A generator is started by pulling a rope. The rope winds on this part, which turns on a fixed post and drives the engine through two pawls.

- Datum: the post's axis and the starter case's floor. The post, of glass-filled nylon, is 20 mm thick at the floor and narrows upward by 0.5° a side; round its foot lies a collar 27 mm across and 1 mm high. The case is 140 mm wide inside.
- A rewind spring lies on the floor, up to 8.5 mm high. Its eye is 27 mm wide with flats 25 mm apart.
- Rope: 4 mm thick, knotted at its end, pulled out by 1,000 mm with up to 250 N. It leaves 16.5 mm above the floor.
- Pawls: 10.9 mm thick, hubs 11 mm across with 6.1 mm bores, pivoting at radius 20 mm, opposite each other, with their undersides 23.6 mm above the floor. They swing out 37° and must be stopped and backed there while they push on a cup at radius 34 mm.
- The cup's rim stands 25.5 mm above the floor.
- A friction plate, 34.8 mm above the floor, keeps the pawls on their pins and swings them.
- 30,000 a year, for outdoor use.

Groove, spring drive and pawl pivots all belong to one turning part, and one moulding can hold them. Glass-filled nylon is stiff enough. The post is of the same nylon, and dry the two would wear each other, so the post is greased at assembly. Two slides form the groove.

**Rope.** The groove's floor has a radius of 40 mm. Even if every turn climbs on the last, 1,000 mm is wound in under four turns and ends at radius 56 mm, inside the flanges' 62 mm. The end passes a 4.5 mm hole, and its knot lies in the hollow drum between two of six ribs.

**Pawls.** On a full reel the rope pulls at up to 54 mm from the axis. This gives 250 N x 54 mm = 13.5 N·m, or 199 N on each pawl at the cup. Half round each hub stands a socket with 0.1 mm of play, which runs on as a buttress. It stops the pawl at 37° and takes the push. The pawl meets the cup 21.7 mm from its pivot but the buttress at 9 mm, so the buttress takes 199 N x 21.7 / 9 = 480 N, and the hub is pressed back with about 290 N, toward the socket's open side. The 5.9 mm pins have the same 0.1 mm of play and carry much of that. If a pin took it all at half its height, it would bear 290 N x 5.5 mm / 20 mm³ = 80 MPa; damp glass-filled nylon breaks at about 110 MPa. With sharp roots that margin is small, so the first mouldings must be tried, damp and warm, with pulls of 250 N.

**Spring.** The hub has two flats, 25 mm apart, that fit the spring's eye.

**Walls.** Drum, web and hub are hollowed to 3 to 4 mm, so they cool evenly and stay round. Only behind the hub's flats is the wall thinner, 2.3 mm.

The part in FreeCAD (millimetres):

```python
"""Starter reel. Y is the post's axis; the case's floor lies at Y = -185.5, and up from it is +Y."""

import math
import FreeCAD as App
import Part
from FreeCAD import Vector


def polar(r, angle, at=(0, 0)):
    return at[0] + r * math.cos(math.radians(angle)), at[1] + r * math.sin(math.radians(angle))


def circle_of(count, r, start=0, at=(0, 0)):
    return [polar(r, start + k * 360 / count, at) for k in range(count)]


DRAFT = 1  # degrees, mouldings
COWL_T = 2.5
STARTER_Y = (-152, -188)
REEL_D = 124
REEL_Y = (-176, -162)
ROPE_R = 50
POST_D = 20
ROPE_AT = (sum(REEL_Y) / 2, ROPE_R - 7)
PAWLS = circle_of(2, 20, 0)
PAWL_Y = -151
PAWL_ANGLE = 97
PAWL_SWING = 37
PAWL_SIZE, PAWL_SOCKET = (22, 11, 5), (5.6, 7.8)  # long, across hub and tip; radii of its socket on the reel
PAWL_BUTTRESS = [(10.5, 3, 2), (10.5, 6.5, 2), (7, 12.5), (6, 12.5), (PAWL_SOCKET[0], 9)]  # from the pawl's pin: across its flank, and along it


def outline(corners, y):
    """A wire across Y through corners (x, z) or (x, z, radius)."""
    spots, ends, edges = [Vector(c[0], y, c[1]) for c in corners], [], []
    for k, (here, corner) in enumerate(zip(spots, corners)):
        radius = corner[2] if len(corner) > 2 else 0
        if radius <= 0:
            ends.append((here, None, here))
            continue
        back = (spots[k - 1] - here).normalize()
        on = (spots[(k + 1) % len(spots)] - here).normalize()
        half = math.acos(back.dot(on)) / 2
        leg = radius / math.tan(half)
        middle = here + (back + on).normalize() * (radius / math.sin(half) - radius)
        ends.append((here + back * leg, middle, here + on * leg))
    for k, (start, middle, end) in enumerate(ends):
        if (start - ends[k - 1][2]).Length > 1e-6:
            edges.append(Part.LineSegment(ends[k - 1][2], start).toShape())
        if middle is not None:
            edges.append(Part.Arc(start, middle, end).toShape())
    return Part.Wire(edges)


def inset(corners, d):
    """Anticlockwise corners with every side moved in by d."""
    out = []
    for k, corner in enumerate(corners):
        before, after = corners[k - 1], corners[(k + 1) % len(corners)]
        e1 = Vector(corner[0] - before[0], corner[1] - before[1], 0).normalize()
        e2 = Vector(after[0] - corner[0], after[1] - corner[1], 0).normalize()
        n1, n2 = Vector(-e1.y, e1.x, 0), Vector(-e2.y, e2.x, 0)
        move = (n1 + n2) * (d / (1 + n1.dot(n2)))
        out.append((corner[0] + move.x, corner[1] + move.y, *[r - d for r in corner[2:]]))
    return out


def narrowing(start, end, draft):
    return abs(end - start) * math.tan(math.radians(draft))


def prism(corners, start, end, draft):
    """Corners extruded along Y; they narrow from start to end."""
    d = narrowing(start, end, draft)
    return Part.makeLoft([outline(corners, start), outline(inset(corners, d), end)], True, True)


def spun(profile, at=(0, 0)):
    """A profile (radius, place along Y) revolved about the Y axis through at."""
    points = [Vector(c[0], c[1], 0) for c in profile]
    face = Part.Face(Part.makePolygon(points + points[:1]))
    return face.revolve(Vector(0, 0, 0), Vector(0, 1, 0), 360).translated(Vector(at[0], 0, at[1]))


def peg(r, start, end, draft, at=(0, 0)):
    """A round peg along Y that narrows from start to end."""
    return spun([(0, start), (r, start), (r - narrowing(start, end, draft), end), (0, end)], at)


def turn(shape, angle):
    """Turned about the Y axis, from X towards Z."""
    return shape.rotated(Vector(0, 0, 0), Vector(0, -1, 0), angle)


def reel_hub(start, end):
    w, h = POST_D + 5, 30
    flats = prism([(-w / 2, -h / 2), (w / 2, -h / 2), (w / 2, h / 2), (-w / 2, h / 2)], start, end, DRAFT / 2)
    return peg((POST_D + 7) / 2, start, end, DRAFT / 2).common(flats)


def reel_hollow():
    (front, back), hub, drum = REEL_Y, POST_D / 2 + 3.5, ROPE_R - 13
    return spun([(hub, front), (hub + 0.3, back - 3), (drum - 0.3, back - 3), (drum, front)])


def socket_hollow(y, d):
    """The room for the pawl's hub and flank, d wider all round."""
    inner, heel, bend = PAWL_SOCKET[0], PAWL_BUTTRESS[3], PAWL_BUTTRESS[4]
    beyond = (2 * heel[0] - bend[0], 2 * heel[1] - bend[1])
    corners = inset([(-inner, 0), (inner, 0), bend, beyond, (-inner, beyond[1])], -d)
    r = inner + d
    points = [Vector(r, y, 0), *[Vector(u, y, v) for u, v in corners[2:]], Vector(-r, y, 0)]
    edges = [Part.Arc(points[-1], Vector(0, y, -r), points[0]).toShape()]
    edges += [Part.LineSegment(a, b).toShape() for a, b in zip(points, points[1:])]
    return Part.Wire(edges)


def pawl_socket(start, end):
    """It cups the pawl's hub, and runs on as a buttress that backs the pawl's flank against the pull of the rope."""
    (long, hub, tip), outer = PAWL_SIZE, PAWL_SOCKET[1]
    flank = 360 + PAWL_ANGLE - PAWL_SWING - math.degrees(math.acos((hub - tip) / 2 / long))
    low, high, top = PAWL_BUTTRESS[:3]
    # the buttress starts inside the cup, so that their outer walls meet
    corners = [(2 * outer - low[0], -low[1]), low, high, top, (0, top[1]), (0, -low[1])]
    buttress = turn(prism(corners, start, end, DRAFT / 2), flank)
    d = narrowing(start, end, DRAFT / 2)
    hollow = turn(Part.makeLoft([socket_hollow(start, 0), socket_hollow(end, d)], True, True), flank)
    reach = outer + 2
    opening = prism([(-reach, 0), (0, 0), (0, reach), (-reach, reach)], start, end, -DRAFT / 2)
    socket = peg(outer, start, end, DRAFT / 2).fuse(buttress).cut(hollow).cut(opening).removeSplitter()
    return socket.translated(Vector(PAWLS[0][0], 0, PAWLS[0][1]))


(front, back), r, floor = REEL_Y, REEL_D / 2, STARTER_Y[1] + COWL_T
reel = spun([(0, front), (r, front), (r, front + 2.7), (ROPE_R - 10, front + 3.5), (ROPE_R - 10, back - 3.5), (r, back - 2.7), (r, back), (0, back)])
reel = reel.cut(reel_hollow())

rib = prism([(POST_D / 2 + 2, -1), (ROPE_R - 12, -1), (ROPE_R - 12, 1), (POST_D / 2 + 2, 1)], back - 3, front + 1, DRAFT)
ribs = [turn(rib, k * 60) for k in range(6)]  # the rope's knot lies between two of these
reel = reel.multiFuse(ribs).removeSplitter()
reel = reel.fuse(reel_hub(front, floor + 1.2)).removeSplitter()

socket = pawl_socket(back, PAWL_Y)
pins = [peg(5.9 / 2, back, PAWL_Y, DRAFT / 2, at) for at in PAWLS]
reel = reel.multiFuse([*pins, socket, turn(socket, 180)]).removeSplitter()  # pins and sockets of the pawls

reel = reel.cut(peg((POST_D + 0.25) / 2, floor, back, DRAFT / 2))
reel = reel.cut(Part.makeCylinder(4.5 / 2, 15, Vector(0, ROPE_AT[0], ROPE_R - 15)))

result = reel.removeSplitter()
Part.show(result)
```
